A packing machine on casters needs 24 of these uprights a year to carry its rear corners. Measured up from the top of the 12 mm foot plate, 50 mm square rails meet the upright with their axes at 13, 368 and 673 mm; the highest forms the corner, and cross members join at the upper two levels. The caster below pushes up with as much as 2.1 kN, and its wheel touches the floor 50 mm off the upright's axis, in a wet room that is rinsed daily.

An offset wheel bends the leg as well as compressing it: 2,100 x 50 = 105 N m. In 304 tube of 50 x 50 x 2 mm that is 105,000 / 5,740 = 18 MPa with the wheel square to a face and, as the caster swivels, 105,000 / 4,210 = 25 MPa with it on the tube's diagonal, plus about 6 MPa of direct compression, far below the 210 MPa yield.

The outside size matches the rails, so the welded faces lie flush. The leg is sawn to 673 mm on its centre line. Its lower end is square and sits fully on the foot plate. Its upper end is cut at 45 degrees to make a closed mitre with the highest rail. The intermediate rails butt against plain faces, so the leg needs no holes or notches.

CAD program (CadQuery, mm):

```python
"""Rear leg, lying along X: x = 0 is the mitred upper end, on the centre line, and x = 673 the square end on the foot plate. +Z faces away from the rails."""

import math
import cadquery as cq


def tan(degrees):
    return math.tan(math.radians(degrees))


TUBE = 50
WALL = 2
CORNER = 3
HALF = TUBE / 2
STUB_Z = 265
REAR_Z = 925
FOOT_Z = STUB_Z - HALF
FOOT_PLATE = 12


def tube(length, start=0, end=0, w=TUBE, h=TUBE, wall=WALL):
    """Box tube along X; its ends are bevelled about the centre line."""
    section = cq.Workplane("YZ", origin=(-h, 0, 0))
    outer = section.rect(w, h).extrude(length + 2 * h).edges("|X").fillet(CORNER)
    bore = (
        section.rect(w - 2 * wall, h - 2 * wall)
        .extrude(length + 2 * h)
        .edges("|X")
        .fillet(CORNER - wall)
    )
    ends = (
        cq.Workplane("XZ")
        .polyline([
            (-h * tan(start), -h),
            (length - h * tan(end), -h),
            (length + h * tan(end), h),
            (h * tan(start), h),
        ])
        .close()
        .extrude(w, both=True)
    )
    return outer.cut(bore).intersect(ends)


result = tube(REAR_Z - FOOT_Z - FOOT_PLATE, -45, 0)
```
